- This beam joins the two hip drives of a walking exoskeleton to its back frame, and lets each hip move 48 mm outward.
- Datum: middle of the beam's top front edge; x sideways, y up, z to the rear.
- Each hip hangs on a straight bar, 40 mm high and 20 mm thick, centred at y −30. The bars enter from either side and stay straight up to x ±145.
- Two M8 screws from behind clamp each bar. At the narrowest setting they stand at x ±20 and ±60, and they also end the travel.
- The frame stands on top: eight M6 screws at x ±22 and ±62, z 13 and 42; two 6 mm dowels at x ±42, z 25.5.
- A cover plate lies on the front, held by M4 screws at (±40, −55), (±118, −55) and (±118, −5). M5 harness bolts enter at (±98, −5).
- Each hip puts up to 136 N m on its bar, about x.
- Indoor use; 100 a year.

The bars need a straight guide that can also be clamped, so I mill the beam from one piece of 6061-T6, with a channel right through its main block of 260 × 60 × 31 mm. The channel is 40.1 mm high and 20.3 mm deep, open to the front where the cover plate closes it.

The screws draw each bar against the 10.7 mm rear web. Under 136 N m the bar tries to rock on its edge, 20 mm from the screws: 136/0.020 = 6,800 N, or 3.4 kN per M8 screw.

Each clamp slot runs from x 16 to 112. That is the 40 mm between the screws, 48 mm of travel and one screw diameter, so the slot's ends are the stops.

The rear row of frame screws lies behind the block. A 10 mm flange, 152 mm wide, therefore reaches back to z 50. It is one piece with the block, so the stock must be at least 50 mm deep. The dowels sit behind the channel, in solid metal. Front threads go into the 10 mm walls above and below the bars.

The part in CadQuery (millimetres):

```python
"""Pelvis beam. Guide of the two width slides; their clamp screws run in its slots"""

import math
import cadquery as cq

WIDTH_RANGE = (0, 48)
FRAME_HALF = 88
FRAME_D = 50
both = lambda spots: [(side * x, y) for x, y in spots for side in (-1, 1)]
BEAM_FACE_SCREWS = both([(40, -55), (118, -55), (118, -5)])
BEAM_BOLTS = both([(98, -5)])
BEAM_HALF, BEAM_H, BEAM_D, BEAM_FLANGE = 130, 60, 31, 10
BEAM_SCREWS, BEAM_DOWELS = both([(x, z) for x in (22, 62) for z in (13, 42)]), both([(42, 25.5)])  # x and z
BAR_H = 40
BAR_T = 20
SLIDE_SCREWS = (20, 60)
PITCH = {2.5: 0.45, 3: 0.5, 4: 0.7, 5: 0.8, 6: 1, 8: 1.25, 18: 1}
LEAD_IN = 0.5
PRESS = 0.03


def sink(plane, spots, profile):
    """Tools for holes with a profile of (radius, depth), sunk along the plane's normal at each spot."""
    tool = cq.Workplane("XZ").polyline([(0, 0), *profile]).close().revolve(360, (0, 0, 0), (0, 1, 0)).val()
    return cq.Workplane(plane).pushPoints(spots).eachpoint(lambda loc: tool.moved(loc), True)


def drill_point(d, depth):
    return [(d / 2, depth), (0, depth + d / 2 * math.tan(math.radians(20)))]


def seated(plane, spots, d, depth):
    """A bore that fits, with its lead-in."""
    pilot = round(d - 0.2, 1)
    return sink(plane, spots, [(d / 2 + LEAD_IN, 0), (d / 2, LEAD_IN), (d / 2, depth), (pilot / 2, depth), *drill_point(pilot, depth + 0.6)])


def tapped(plane, spots, d, depth):
    """A blind thread, drilled three pitches deeper."""
    core = round(d - PITCH[d], 1)
    return sink(plane, spots, [(d / 2, 0), (d / 2, depth), (core / 2, depth), *drill_point(core, depth + 3 * PITCH[d])])


middle = -BEAM_H / 2
beam = (
    cq.Workplane("XY")
    .box(2 * BEAM_HALF, BEAM_H, BEAM_D, centered=(True, False, False))
    .edges("|Z")
    .fillet(3)
    .translate((0, -BEAM_H, 0))
)

# flange for the rear row of screws
flange = (
    cq.Workplane("XY")
    .box(2 * (FRAME_HALF - 12), BEAM_FLANGE, FRAME_D, centered=(True, False, False))
    .translate((0, -BEAM_FLANGE, 0))
)
beam = beam.union(flange)

channel = cq.Workplane("XY").center(0, middle).rect(280, BAR_H + 0.1).extrude(BAR_T + 0.3)
beam = beam.cut(channel)

x0, x1 = SLIDE_SCREWS[0] - 4, SLIDE_SCREWS[1] + WIDTH_RANGE[1] + 4
slots = (
    cq.Workplane("XY")
    .pushPoints(both([((x0 + x1) / 2, middle)]))
    .slot2D(x1 - x0, 8.4)
    .extrude(BEAM_D)
)
beam = beam.cut(slots)

beam = beam.cut(tapped("XY", BEAM_FACE_SCREWS, 4, 10))
beam = beam.cut(tapped("XY", BEAM_BOLTS, 5, 11.5))
beam = beam.cut(cq.Workplane("XZ").pushPoints(BEAM_SCREWS).circle(6 / 2).extrude(BEAM_FLANGE))  # M6
beam = beam.cut(seated("XZ", BEAM_DOWELS, 6 - PRESS, 12))

result = beam
```
